Two crossed arms of a ceiling clamp need a pivot that also draws them together when a lighting pin below is screwed up with 2 N m, giving 1,300 N of tension. Measured down from the floor of the upper arm's hollow, which is 16 mm across and lies 2.2 mm below the ceiling bar, come that arm (0.9 mm thick, 8.2 mm square hole with 1 mm corner radii, held still by the bar), the swinging lower arm (0.9 mm, 8.2 mm round hole), a disc spring (0.9 mm when flat, 8.2 mm bore) and a washer (1.6 mm, 8.4 mm bore), which must be free to drop 0.25 mm and then be held permanently against 400 N. The pin's top face is 4.3 mm down, with a 10 mm recess to 8.3 mm and an M6 thread from there to 22.3 mm; 20,000 are needed a year, for indoor use.

The tension is modest: 1,300 N on the 20 mm² of an M6 thread is 65 MPa. Soft C10C is enough, and 20,000 a year suits cold heading and thread rolling, followed by zinc plating.

The head is 15 mm across and 1.8 mm high, so it fits the hollow and stays 0.4 mm below the bar. Under it an 8 mm square neck stops the screw turning. It is 0.8 mm long, so it ends inside the 0.9 mm floor and never touches the lower arm.

Once staked, the round 8 mm shoulder ends 4.55 mm down: the stack of 4.3 mm plus the washer's 0.25 mm of travel. It is headed about 1.1 mm longer, to 5.7 mm down, because the stake, 0.6 mm thick around the 6 mm shank, takes 25 mm³ of metal. At assembly this end is staked out to 9.4 mm, which overlaps the washer's bore by 0.5 mm a side and clears the pin's recess by 0.3 mm. This is why the steel stays unhardened.

The screw is 20 mm long under the head. That puts 11.7 mm of it in the pin's thread and stops 2.3 mm short of the thread's end.

The part in CadQuery (millimetres):

```python
"""Pivot screw, drawn as staked at assembly. It is headed with a plain 8 mm shoulder that ends 5.7 mm under the head."""

import cadquery as cq

SHEET = 0.9
HEAD_D, HEAD_H = 15, 1.8
HEAD_R = 0.8
HEAD_DISH_D, HEAD_DISH_H = 4.5, 0.2  # depth
PIVOT_D = 8  # the shoulder that the lower blade turns on
SQUARE_H, SQUARE_R = 0.8, 1  # square neck, PIVOT_D across flats, that keys the screw to the upper blade
STAKE_D, STAKE_H = 9.4, 0.6  # the shoulder's end, staked over the washer
THREAD_D = 6
SCREW_L = 20
SCREW_TIP = 0.6
EDGE_R = 0.2  # under the head
SPRING_T = 0.9
SPRING_LIFT = 0.25  # it follows the pin so far; then the stake holds it at 400 N, and the blades stay as set
WASHER_H = 1.6
PIVOT_L = 2 * SHEET + SPRING_T + SPRING_LIFT + WASHER_H

end_d = STAKE_D
end_h = STAKE_H

shank, pivot, head, dish = THREAD_D / 2, PIVOT_D / 2, HEAD_D / 2, HEAD_DISH_D / 2
screw = (
    cq.Workplane("XZ")
    .moveTo(0, -SCREW_L)
    .lineTo(shank - SCREW_TIP, -SCREW_L)
    .lineTo(shank, -SCREW_L + SCREW_TIP)
    .lineTo(shank, -PIVOT_L)
    .lineTo(pivot, -PIVOT_L)
    .lineTo(pivot, 0)
    .lineTo(head - EDGE_R, 0)
    .tangentArcPoint((EDGE_R, EDGE_R))
    .lineTo(head, HEAD_H - HEAD_R)
    .tangentArcPoint((-HEAD_R, HEAD_R))
    .lineTo(dish, HEAD_H)
    .lineTo(dish - HEAD_DISH_H, HEAD_H - HEAD_DISH_H)
    .lineTo(0, HEAD_H - HEAD_DISH_H)
    .close()
    .revolve(360, (0, 0), (0, 1))
)

neck = cq.Workplane("XY").rect(PIVOT_D, PIVOT_D).extrude(-SQUARE_H).edges("|Z").fillet(SQUARE_R)
neck_root = cq.selectors.BoxSelector(
    (-pivot - 0.1, -pivot - 0.1, -0.1), (pivot + 0.1, pivot + 0.1, 0.1), boundingbox=True
)
screw = screw.union(neck).edges(neck_root).fillet(EDGE_R)

stake = cq.Workplane("XY").workplane(offset=-PIVOT_L).circle(end_d / 2).extrude(-end_h)
result = screw.union(stake)
```
